The thin plastic front cover of a robot's torso has to be held to a steel plate inside it, and this part makes the link near the right shoulder. Take the plate's front face as zero, and measure sideways from the robot's middle. The plate has a 6 mm hole 201 mm out, for an M4 screw from behind. The cover's inner wall stands about 222 mm out at the plate and curves in to about 216 mm at 18 mm in front of it. A monitor fills everything up to 186 mm out. The cover must show no screw outside. A visitor's hand may push on the cover here with 100 N. One is needed for each of 200 robots a year.

One side of this block is flat for the plate and the other must follow a doubly curved wall. At 200 a year that suits printing in PA12, which needs no tool for the curve.

The block is 36 mm high and 18 deep. It starts 192 mm out, 6 mm clear of the monitor, and ends 0.15 mm short of the cover's wall for a film of acrylic adhesive. The bonded face is some 36 x 19 mm, so a 100 N push shears it with about 0.15 MPa, and nothing shows outside.

The screw gets a brass M4 insert, since threads in nylon wear when the cover is taken off repeatedly. Its hole is 5 mm wide and 11 deep, which leaves 3 mm beyond the 8 mm insert for the screw's end. Beside the monitor, 6.5 mm of material remains. A jig holds the lug by its insert while the adhesive sets.

CAD program (CadQuery, mm):

```python
"""Upper lug right. x runs from the robot's middle, negative on its right; the plate's front face lies at z = 65, and z points forward out of the screen."""

import math
import cadquery as cq

WALL = 3  # formed ABS covers
FRONT_Y, BACK_Y, SHOULDER_Z = -255, 120, 1260
LEAN = 10  # of the screen and the torso's seam
FIN_Y, FIN_Z = 5, 1122
GLASS = 110
FRONT_ROWS = [(300, 254, FRONT_Y, 129, 2, 0.71), (420, 255, FRONT_Y, 129, 2, 0.71), (475, 255, -252, 129, 2, 0.71), (570, 252, -232, 132, 2, 0.74),
              (700, 243, -206, 138, 2, 0.82), (820, 236, -183, 146, 2, 0.9), (1000, 234, -149, 154, 2, 1.0), (1170, 234, -117, 158, 2, 1.0)]
BACK_ROWS = [(*r[:2], BACK_Y, flat, lean, full) for r, (flat, lean, full) in zip(
    FRONT_ROWS, [(85, 8, 0.8), (85, 8, 0.8), (85, 8, 0.8), (85, 12, 0.8), (85, 20, 0.9), (85, 26, 1.0), (100, 16, 1.0), (120, 6, 1.0)])]
SHOULDER_RX, SHOULDER_RY, BACK_FALL = 84, 42, 13
FACET, FACET_AT, FACET_SPREAD = 8, 54, 18  # each shoulder is flattened to a slope: by so much, at this angle of its round, and so far each way
MONITOR = (372, 634, 45)
MOUNT_W = GLASS - MONITOR[2]
LUGS = {"upper": (201, -110), "lower": (211, -590)}


def sin(a): return math.sin(math.radians(a))


def cos(a): return math.cos(math.radians(a))


def tan(a): return math.tan(math.radians(a))


CHEST = cq.Plane(origin=(0, FIN_Y, FIN_Z), xDir=(1, 0, 0), normal=(0, -cos(LEAN), sin(LEAN)))  # x across, y up the screen, z out of the screen


def chest(x, y, z): return CHEST.toLocalCoords(cq.Vector(x, y, z))


def seam_y(z): return FIN_Y + (z - FIN_Z) * tan(LEAN)


def smooth(rows, z):
    """The row at z, on curves through the given rows that never overshoot them."""
    k = min(max(sum(r[0] <= z for r in rows) - 1, 0), len(rows) - 2)
    rate = lambda i: [(q - p) / (rows[i + 1][0] - rows[i][0]) for p, q in zip(rows[i], rows[i + 1])]
    slope = lambda i: [2 * p * q / (p + q) if p * q > 0 else 0 for p, q in zip(rate(max(i - 1, 0)), rate(min(i, len(rows) - 2)))]
    h = rows[k + 1][0] - rows[k][0]
    t = (z - rows[k][0]) / h
    return [(1 + 2 * t) * (1 - t) ** 2 * a + t * (1 - t) ** 2 * h * p + t * t * (3 - 2 * t) * b + t * t * (t - 1) * h * q
            for a, b, p, q in zip(rows[k], rows[k + 1], slope(k), slope(k + 1))]


def conic(t, start, corner, end, fullness):
    weights = (1 - t) ** 2, 2 * fullness * t * (1 - t), t * t
    return [sum(w * p[i] for w, p in zip(weights, (start, corner, end))) / sum(weights) for i in (0, 1)]


def inward(skin, s, t, inset):
    """The point (s, t) of a skin, moved along its normal; t runs anticlockwise and s upward."""
    e = 1e-4
    normal = (skin(s, t + e) - skin(s, t - e)).cross(skin(s + e, t) - skin(s - e, t)).normalized()
    return skin(s, t) - normal * inset


def torso_skin(side, s, t):
    """s: 0 to 1 up the trunk, 1 to 2 over the shoulder; t: 0 at the seam to 1 at the flat. side: -1 front, 1 back."""
    rows = BACK_ROWS if side > 0 else FRONT_ROWS
    z0, z1, turn = rows[0][0], rows[-1][0], 90 * max(s - 1, 0)
    _, half, far, flat, lean, fullness = smooth(rows, z0 + (z1 - z0) * min(s, 1))
    z, roll = z0 + (z1 - z0) * min(s, 1) + (SHOULDER_Z - z1) * sin(turn), 1 - cos(turn)
    far += SHOULDER_RY * roll + (z - z1) * tan(LEAN) * (s > 1) if side < 0 else -SHOULDER_RY * roll
    half, flat, depth = half - SHOULDER_RX * roll, flat - SHOULDER_RX * 0.6 * roll, abs(far - seam_y(z))
    half -= FACET * math.exp(-((turn - FACET_AT) / FACET_SPREAD) ** 2)
    x, d = conic(t, (half, 0), (half - depth * tan(lean), depth), (flat, depth), fullness)
    return chest(x, seam_y(z) + side * d, z - d * tan(BACK_FALL) * (side > 0))


def torso_body(side, inset=0):
    """The front or back half in the chest's frame; it runs a little past the seam."""
    levels = [k / 23 for k in range(22)] + [0.945, 0.972, 0.99] + [1 + k / 9 for k in range(1, 10)]
    rings = []
    for s in levels:
        right = [inward(lambda a, b: torso_skin(side, a, b), s, -0.09 + 1.09 * k / 12, inset * side) for k in range(13)]
        if s == 0:
            across = cq.Vector(1, 0, 0)
            floor = cq.Plane(torso_skin(side, 0, 0), across, (torso_skin(side, 0, 1) - torso_skin(side, 0, 0)).cross(across))
            right = [p.projectToPlane(floor) for p in right]
        left = [cq.Vector(-p.x, p.y, p.z) for p in right[::-1]]
        rings.append(cq.Wire.assembleEdges([
            cq.Edge.makeSpline(right, parameters=list(range(13))), cq.Edge.makeLine(right[-1], left[0]),
            cq.Edge.makeSpline(left, parameters=list(range(13))), cq.Edge.makeLine(left[-1], right[0])]))
    return cq.Solid.makeLoft(rings)


which = "upper"
side = -1

u, v = LUGS[which]
block = (
    cq.Workplane("XY", origin=(side * (u + 21), v, MOUNT_W))
    .box(60, 36, 18, centered=(True, True, False))
    .intersect(cq.Workplane(obj=torso_body(-1, WALL + 0.15)))
)
hole = cq.Workplane("XY", origin=(side * u, v, MOUNT_W)).circle(5 / 2).extrude(11)

result = block.cut(hole)
```
